- Job: the frame of a small four-wheeled teaching robot. It carries everything else.
- Datum: its middle, x lengthwise, y across.
- Four motor brackets stand on top. Their feet cover x ±84.5 to ±113.5 and y ±57.5 to ±86.5, with M2 threads at x ±88.5 and ±109.5, y ±61 and ±78.
- M3 fixings: battery strap at (35, 8.5) and (35, 81.5); switch panel at (18.5, -59.5) and (68.5, -59.5); controller at (-63.5, -62.8), (-6.3, -71.8), (-64.5, 7) and (-0.5, 7).
- Room: bolt heads on the turning wheels come in to y ±94.6.
- Load: 20 N of payload in the middle, with the wheels' axles at x ±99. A sag above 1 mm is too much.
- Dry indoor use, handled by pupils. The robot must stay light.
- 500 a year.

Everything stands on one level, so a flat sheet will do. I laser-cut it from aluminium 5052, which needs no tool, then deburr and anodise it for handling.

The bracket feet set the outline: 230 x 176 mm leaves 1.5 mm of plate around them, and the long edges stay 6.6 mm clear of the wheels' bolt heads.

Sag sets the thickness. Over the 198 mm between axles, 20 N bends a 2 mm sheet by 0.4 mm. A 1 mm sheet would bend by about 3 mm. In steel the plate would weigh 635 g; in aluminium it weighs about 217 g.

The sixteen bracket holes are 2.4 mm for M2, and the other eight are 3.4 mm for M3. That play takes up small errors in the bent parts above. The corners are rounded to 1 mm for the hands.

CAD program (CadQuery, mm):

```python
"""Base plate."""

import cadquery as cq

M2_CLEAR = 2.4
M3_CLEAR = 3.4
WHEELBASE = 198
PLATE_L, PLATE_W, PLATE_T, PLATE_CORNER = 230, 176, 2, 1
FACE_Y = 84.5
FOOT_HOLES = [(x, z) for x in (-10.5, 10.5) for z in (-6.5, -23.5)]
WHEELS = [("front left", -1, -1, 1, 210), ("rear left", 1, -1, -1, 75), ("rear right", 1, 1, 1, 212), ("front right", -1, 1, -1, 323)]
BATTERY_AT = (35, 45)
STRAP_HOLES = 73
PANEL_AT = (43.5, -69)
PANEL_SCREWS = [(-25, 9.5), (25, 9.5)]
BOARD_AT = (-74, -78)
BOARD_SCREWS = [(15.24, 10.5), (6.2, 67.7), (85, 9.5), (85, 73.5)]


def on_deck(along, across):
    """A place on the boards, in the chassis."""
    return BOARD_AT[0] + across, BOARD_AT[1] + along


FOOT_SCREWS = [(end * WHEELBASE / 2 + x, side * (FACE_Y + z)) for _, end, side, _, _ in WHEELS for x, z in FOOT_HOLES]
STRAP_SCREWS = [(BATTERY_AT[0], BATTERY_AT[1] + way * STRAP_HOLES / 2) for way in (-1, 1)]
SWITCH_SCREWS = [(PANEL_AT[0] + x, PANEL_AT[1] + y) for x, y in PANEL_SCREWS]
STANDOFFS = [on_deck(*hole) for hole in BOARD_SCREWS]

plate = (
    cq.Workplane("XY")
    .box(PLATE_L, PLATE_W, PLATE_T, centered=(True, True, False))
    .edges("|Z")
    .fillet(PLATE_CORNER)
    .faces(">Z")
    .workplane()
    .pushPoints(FOOT_SCREWS)
    .hole(M2_CLEAR)
    .pushPoints(STRAP_SCREWS + SWITCH_SCREWS + STANDOFFS)
    .hole(M3_CLEAR)
)

result = plate
```
